The bracket hangs a robot's thigh from its hip-yaw output. Take the hip-pitch axis as datum: x forward, y along the pin, z up.

Above is the yaw output, on an axis at x −19. Four 10 mm spacers end at z 80.5 on a 41 mm circle, at 45° to x, and M5 screws come from below. A 4 mm cable comes down that axis and leaves sideways at z 48. Its plug, 14 × 6 mm, sits on the axis and reaches down to z 78.5.

The thigh's inner faces are at y ±27, and its pin is 12 mm. A drive link 39.2 mm wide pulls on a 10 mm pin at x −29, z 2, with up to 10 kN. The thigh swings 25° back and 130° forward. Fully forward, its 17 mm pivot bosses, at |y| 19.8 to 27, are centred on x 12.2, z 25.9. The eye of a strut on the thigh, 26 mm round and 9 mm wide about y 0, then stands at x 25.3, z 78.7.

Yearly need: 200. Use is indoors.

The drive link has to run between two cheeks, and the thigh outside them. That fixes a fork with cheeks from 19.8 to 26.8 mm off centre: 0.2 mm of play on each face and 7 mm of metal. At 10 kN the small pin bears on them with 10,000 / (2 × 7 × 10) = 71 MPa, which 7075-T6 takes easily. I mill fork and flange from one block and anodise it, so no joint lies in the load path.

The top is a 62 mm round flange centred on the yaw axis. The crown between the cheeks is 14 mm thick, and the screw heads sink into it to leave 8 mm under them. At full forward swing the strut's eye would miss the front edge of a full round by only 0.3 mm, which is too little beside a bought eye. So the flange has a flat there at x 10, which leaves 2.3 mm.

The cheeks have a 16 mm radius round the main pin and 10 mm round the drive pin. An 11 mm hollow in the front edge clears the thigh's boss by 2.5 mm at full swing. A tall slot through both cheeks lets the cable out.

CAD program (build123d, mm):

```python
"""Hip bracket."""

import math
from types import SimpleNamespace as Sizes
from build123d import *

X, Y, Z = Vector(1, 0, 0), Vector(0, 1, 0), Vector(0, 0, 1)
CUT = Mode.SUBTRACT
BOTH = (1, -1)
FAR = 500
RANGE = {"hip roll": (-26, 26), "hip yaw": (-20, 70), "hip pitch": (-25, 130), "knee": (0, 135), "ankle pitch": (-30, 45), "ankle roll": (-20, 20),
         "waist yaw": (-60, 60), "waist tilt": (-25, 25), "neck yaw": (-70, 70), "neck pitch": (-30, 30),
         "shoulder pitch": (-60, 170), "shoulder roll": (-10, 150), "arm twist": (-90, 90), "elbow": (0, 130), "forearm twist": (-113, 113),
         "wrist pitch": (-45, 45), "wrist yaw": (-45, 45), "finger": (0, 80)}
SIDE_PLAY = 0.2
CLEAR = {2: 2.4, 2.5: 2.9, 3: 3.4, 4: 4.5, 5: 5.5, 6: 6.6}
COUNTERBORE = {2: 4.2, 2.5: 4.9, 3: 6.1, 4: 7.6, 5: 9.2, 6: 11}
BOARD = 1.6
FACE_Z = 1.5
ROLLER_Z = 8
CLAMP_T = 3
BALL_B = 5
BRAKE_T = 9
CAP_T = 9
EFFICIENCY = 0.7


def module_sizes(**given):
    """Stacks a module's parts along its axis."""
    m = Sizes(**given)
    m.rated = round(m.motor.torque * m.ratio * EFFICIENCY, 1)
    m.cup_wall = round(0.012 * m.teeth_d, 2)
    m.boss_t = 7 * m.cup_wall
    m.cap_start = 180 / m.spline[1]
    m.roller_end = ROLLER_Z + m.roller[2]
    m.cup_z = m.roller_end + CLAMP_T
    m.spline_z = m.cup_z + m.cup
    m.motor_z = m.spline_z + m.spline_t
    m.front_z = m.motor_z + 3
    m.stack_z = m.front_z + BALL_B + 0.5 + m.motor.winding
    m.shield_z = m.stack_z + m.motor.stack + m.motor.winding + 2
    m.rear_z = m.stack_z + m.motor.stack + 3
    m.brake_z = m.rear_z + BALL_B + 1
    m.board_z = m.brake_z + BRAKE_T + 2
    m.cap_z = m.board_z - 3
    m.cable_z = m.board_z + BOARD + 4.6
    m.length = m.board_z + BOARD + CAP_T
    return m


WIDE_CORE = Sizes(shaft=15, bore=11, tube=10, bearing="6802", ring=17.9, bearing_d=24, brake=36, holds=0.6, recess=23, magnet=17, sensor=9, board=48, leads=22, key=(14.5, -14.5), hole=13, step=50, brake_g=(52, 8))
SIZE_20 = module_sizes(size=20, d=80, can=66, core=WIDE_CORE, roller=(30, 55, 10), thread=60, output_d=50, output=(41, 4, 5), mount=(72, 4, 4),
                       spline_d=70, spline_t=7.5, flange_t=4.5, spline=(62, 12, 3), teeth_d=50.8, cup=21.3, boss=32, pilot=16, cup_screws=(24, 10, 4), cap_screws=(59, 3, 2.5),
                       motor=Sizes(d=52, stack=17, winding=3, gap=37, bore=28, slots=18, torque=0.64, grams=(138, 61)), ratio=120, peak=113, speed=190, gear_g=(130, 56, 75), roller_g=(71, 49))
HIP_ROD = (10, 5, 20)
YOKE_TOP = 26
SLEEVE = 56
HIP_AHEAD, HIP_DROP, HIP_FLANGE = 19, 132, (62, 8)
HIP_TOP = HIP_DROP + YOKE_TOP - FACE_Z - SLEEVE - HIP_ROD[2]
HIP_FLAT = 10  # x of the flat on the flange's front, which clears the strut's eye at full forward swing
ROCKER_PIVOT = (-12, 26)
HIP_LEVER = (29, -2)
MAIN_PIN = 12
LINK_PIN = 10
HUB_R = 16
EYE_R = 10
THIGH_IN = 27
CHEEK_IN = 19.8
CHEEK_OUT = THIGH_IN - SIDE_PLAY


def polar(r, degrees):
    return r * math.cos(math.radians(degrees)), r * math.sin(math.radians(degrees))


def bolt_circle(pattern, start=None):
    """The places of (pitch circle, count, thread); the first lies half a step off the axis."""
    return [polar(pattern[0] / 2, (180 / pattern[1] if start is None else start) + 360 * k / pattern[1]) for k in range(pattern[1])]


def on(axis, level, places):
    """Places of a view along an axis, as points at that level: (y, z) along X, (x, z) along Y, (x, y) along Z."""
    return [Vector(level, u, v) if axis == X else Vector(u, level, v) if axis == Y else Vector(u, v, level) for u, v in places]


def outline(*corners):
    """A face through corners (u, v) or (u, v, radius)."""
    points, runs = [Vector(c[0], c[1]) for c in corners], []
    for k, (c, p) in enumerate(zip(corners, points)):
        a, b = (points[k - 1] - p).normalized(), (points[(k + 1) % len(points)] - p).normalized()
        r, half = c[2] if len(c) > 2 else 0, math.radians(a.get_angle(b)) / 2
        runs.append([p + a * (r / math.tan(half)), p + (a + b).normalized() * (r / math.sin(half) - r), p + b * (r / math.tan(half))] if r else [p])
    return joined(runs)


def belt(*wheels):
    """A face whose edge runs anticlockwise round circles (u, v, radius); a negative radius is a hollow."""
    normals = []
    for a, b in zip(wheels, wheels[1:] + wheels[:1]):
        normals.append(math.degrees(math.atan2(b[1] - a[1], b[0] - a[0]) - math.acos((a[2] - b[2]) / math.dist(a[:2], b[:2]))))
    runs = []
    for k, (u, v, r) in enumerate(wheels):
        sweep = (normals[k] - normals[k - 1]) % 360 - 360 * (r < 0)
        runs.append([Vector(u, v) + Vector(polar(r, normals[k - 1] + sweep * f)) for f in ((0, 0.5, 1) if r else (0,))])
    return joined(runs)


def joined(runs):
    edges = []
    for run, following in zip(runs, runs[1:] + runs[:1]):
        if len(run) == 3:
            edges.append(Edge.make_three_point_arc(*run))
        if (following[0] - run[-1]).length > 1e-6:
            edges.append(Edge.make_line(run[-1], following[0]))
    return Face(Wire(edges))


def mirrored(*half):
    """An outline that is symmetric about u = 0."""
    return outline(*half, *[(-c[0], *c[1:]) for c in half[::-1]])


def oblong(u0, u1, v0, v1, r=0):
    return outline((u0, v0, r), (u1, v0, r), (u1, v1, r), (u0, v1, r))


def disc(d, at=(0, 0)):
    return Face(Wire.make_circle(d / 2, Plane(Vector(at))))


def pad(faces, axis, a, b, mode=Mode.ADD):
    """Extrudes faces of the view along an axis, from level a to level b."""
    plane = Plane.YZ.offset(a) if axis == X else Plane.XZ.offset(-a) if axis == Y else Plane.XY.offset(a)
    return extrude([plane * f for f in (faces if isinstance(faces, list) else [faces])], amount=abs(b - a), dir=axis * (b - a), mode=mode)


def pads(faces, axis, a, b, mode=Mode.ADD):
    """The same on both sides of the middle."""
    for side in BOTH:
        pad(faces, axis, side * a, side * b, mode)


def half_section(corners):
    """A face from corners (diameter, z) or (diameter, z, chamfer)."""
    points, broken = [Vector(c[0] / 2, 0, c[1]) for c in corners], []
    for k, (c, p) in enumerate(zip(corners, points)):
        broken += [p + (q - p).normalized() * c[2] for q in (points[k - 1], points[(k + 1) % len(points)])] if len(c) > 2 else [p]
    return Face(Wire.make_polygon(broken))


def sink(points, way, *corners):
    """Cuts a round hollow of that half section at each point."""
    tool = Solid.revolve(half_section(corners), 360, Axis.Z)
    add([Plane(p, z_dir=way).location * tool for p in points], mode=CUT)


def drill(points, way, d, depth):
    sink(points, way, (0, 0), (d, 0), (d, depth), (0, depth))


def counterbore(points, way, screw, sunk, depth):
    sink(points, way, (0, 0), (COUNTERBORE[screw], 0), (COUNTERBORE[screw], sunk), (CLEAR[screw], sunk), (CLEAR[screw], depth), (0, depth))


def turned_round(place):
    """A place of the knee linkage, as it lies at the hip."""
    return -place[0], -place[1]


def swung(place, degrees):
    return polar(math.hypot(*place), math.degrees(math.atan2(place[1], place[0])) + degrees)


d, thick = HIP_FLANGE
under, lever, clear = HIP_TOP - thick, turned_round(HIP_LEVER), turned_round(swung(ROCKER_PIVOT, RANGE["hip pitch"][1]))
with BuildPart() as bracket:
    pad(belt((0, 0, HUB_R), (*clear, -11), (14, under - 12, -12), (d, under, 0), (d, HIP_TOP, 0), (-d, HIP_TOP, 0), (-d, under, 0), (-42, under - 12, -12), (*lever, EYE_R)), Y, -d / 2, d / 2)
    pads(oblong(-FAR, FAR, -FAR, under), Y, CHEEK_OUT, d, CUT)
    pad(mirrored((CHEEK_IN, -FAR), (CHEEK_IN, under - 6)), X, -FAR, FAR, CUT)
    pad(oblong(-FAR, FAR, -FAR, FAR) - disc(d, (-HIP_AHEAD, 0)), Z, under - 12, HIP_TOP, CUT)
    pad(oblong(HIP_FLAT, FAR, -FAR, FAR), Z, under - 12, HIP_TOP, CUT)
    pad(belt((-HIP_AHEAD, 22, 6), (-HIP_AHEAD, 50, 7)), Y, -d, d, CUT)
    screws = [(x - HIP_AHEAD, y) for x, y in bolt_circle(SIZE_20.output)]
    counterbore(on(Z, under - 12, screws), Z, 5, 12, 12 + thick)
    drill([Vector(-HIP_AHEAD, 0, HIP_TOP)], -Z, 20, 2 * thick)
    drill([Y * -d], Y, MAIN_PIN, FAR)
    drill(on(Y, -d, [lever]), Y, LINK_PIN, FAR)

result = bracket.part
```
